Two flat links join the finger levers of a prosthetic hand, and each of their eyes must swing 82 degrees on the end of a lever's bar. We need the piece on which an eye turns, 200 a year. The eye is nylon, 1.3 mm thick, with a 3.0 mm hole, and pulls sideways with up to 110 N when the servo stalls. A 2 mm screw with a head 4.5 mm across and 0.6 mm high goes through the piece into the bar's flat end and must be done up tight without gripping the eye. Nothing, the head included, may stand more than 2.1 mm off the bar's end. Use is dry and without regular oiling.

A screw tightened straight on the eye would clamp it, so a sleeve has to take the clamping force. Its length lies between two limits: more than the eye's 1.3 mm, and no more than 2.1 - 0.6 = 1.5 mm. I take 1.5, which leaves the eye 0.2 mm of play along the axis.

The outside is 2.95 mm, for 0.05 mm of running play in the 3.0 mm hole. The bore of 2.1 mm passes the screw and leaves a wall of 0.42 mm. At 110 N the eye presses with 110 / (2.95 x 1.3) = 29 MPa, which nylon bears for the short time of a stall.

Free-cutting brass runs well against dry nylon. Each bush is drilled, turned and parted off the bar in one clamping.

CAD program (build123d, mm):

```python
"""Coupler bush. The screw's head bears on it at z = 0, and the bar's end lies at z = -1.5."""

from build123d import *

BUSH_D = 2.95
BUSH_BORE = 2.1
COUPLER_BUSH_L = 1.5
ADD = Mode.ADD
CUT = Mode.SUBTRACT
Z = Vector(0, 0, 1)


def spot(place, *point):
    return (place * Pos(*point)).position


def way_of(place, way):
    return spot(place, way) - place.position


def disc(centre, d):
    with BuildSketch() as sketch:
        with Locations(centre):
            Circle(d / 2)
    return sketch.sketch


def upright(sketch, z0, z1, mode=ADD, place=Pos()):
    """Extrudes a plan (x, y) from z0 to z1."""
    extrude(place * (Plane.XY.offset(min(z0, z1)) * sketch), abs(z1 - z0), dir=way_of(place, Z), mode=mode)


def boss(place, d, z0, z1):
    upright(disc((0, 0), d), z0, z1, ADD, place)


def bore(place, d, z0, z1):
    upright(disc((0, 0), d), z0, z1, CUT, place)


length = COUPLER_BUSH_L

with BuildPart() as bush:
    boss(Pos(), BUSH_D, -length, 0)
    bore(Pos(), BUSH_BORE, -length, 0)

result = bush.part
```
